Two of these seal the floating ball of a DN80 valve, so we need 10,000 a year. Measure from the ball's centre, along the pipe. The ball is a polished 118 mm sphere with a 76 mm port, and makes quarter turns. The seat lies in a 122 mm recess that runs from 34.5 mm out to the weld end's flat spigot face at 47.5 mm, which is bored 76 mm. Foam pigs pass through, so nothing may narrow that bore.

At 69 bar, the closed ball pushes into the downstream seat with 34 kN. The seat must also seal at low pressure, turn with little friction, and on the upstream side let the line's pressure into the cavity round the ball. The line carries water, oil, or steam at 175 °C.

A narrow lip seals well at low pressure, but 34 kN needs area, so this seat has both. It is turned from PTFE with 15 percent of glass, which keeps friction low and creeps less than plain PTFE.

The lip is 2 mm wide, next to the 77 mm bore, and projects about 500 mm². Alone it would bear 68 MPa, too much for PTFE. Outside it, a band set back 0.1 mm catches the ball under load. Together they offer about 2,050 mm², or 16.5 MPa. Six slots vent the band, so that it cannot seal and the sealing circle stays at the lip.

The back is relieved inside a 94 mm circle, so the lip can bend. It is turned 0.4 mm too far forward, and clamping the valve bends it back, which preloads it on the ball. Six notches in the rim lead the line's pressure past the upstream seat.

CAD program (CadQuery, mm):

```python
"""Seat."""

from math import sqrt
import cadquery as cq

BALL_D = 118
BODY_L = 101
SPIGOT_L = 3
SEAT_D, SEAT_BORE, SEAT_FRONT, SEAT_BACK = 122, 77, 35, BODY_L / 2 - SPIGOT_L
LIP_R = 40.5
LAND_R = 41.7
LAND_GAP = 0.1
HEEL_R = 47
SEAT_RELIEF = 0.3
VENTS, VENT_R, VENT_L, VENT_W, VENT_DEPTH = 6, 45, 8, 3, 7.4


def leg(hypotenuse, other):
    return sqrt(hypotenuse ** 2 - other ** 2)


spring = 0

ball_r = BALL_D / 2
land_ball_r = ball_r + LAND_GAP
lip_mid_r = (SEAT_BORE / 2 + LIP_R) / 2
lip_front = leg(ball_r, LIP_R) - spring

# About the ball's centre, as fitted; out of the valve its lip stands forward by spring.
# The narrow lip seals and flexes about the heel. Under pressure the ball also lands on the vented band round it
seat = (
    cq.Workplane("XZ")
    .moveTo(SEAT_BORE / 2, leg(ball_r, SEAT_BORE / 2) - spring)
    .threePointArc((lip_mid_r, leg(ball_r, lip_mid_r) - spring), (LIP_R, lip_front))
    .lineTo(LAND_R, lip_front)
    .lineTo(LAND_R, leg(land_ball_r, LAND_R) - spring / 2)
    .threePointArc(
        (VENT_R, leg(land_ball_r, VENT_R) - spring / 2),
        (leg(land_ball_r, SEAT_FRONT + spring / 2), SEAT_FRONT),
    )
    .lineTo(SEAT_D / 2 - 0.1, SEAT_FRONT)
    .lineTo(SEAT_D / 2 - 0.1, SEAT_BACK)
    .lineTo(HEEL_R, SEAT_BACK)
    .lineTo(SEAT_BORE / 2, SEAT_BACK - SEAT_RELIEF - spring)
    .close()
    .revolve(360, (0, 0, 0), (0, 1, 0))
)

vents = (
    cq.Workplane("XY", origin=(0, 0, SEAT_FRONT))
    .polarArray(VENT_R, 30, 360, VENTS)
    .slot2D(VENT_L, VENT_W)
    .extrude(VENT_DEPTH)
)

# notches let the line's pressure past the upstream seat
notches = (
    cq.Workplane("XY")
    .polarArray(SEAT_D / 2, 30, 360, VENTS)
    .circle(VENT_W / 2)
    .extrude(SEAT_BACK)
)

result = seat.cut(vents).cut(notches)
```
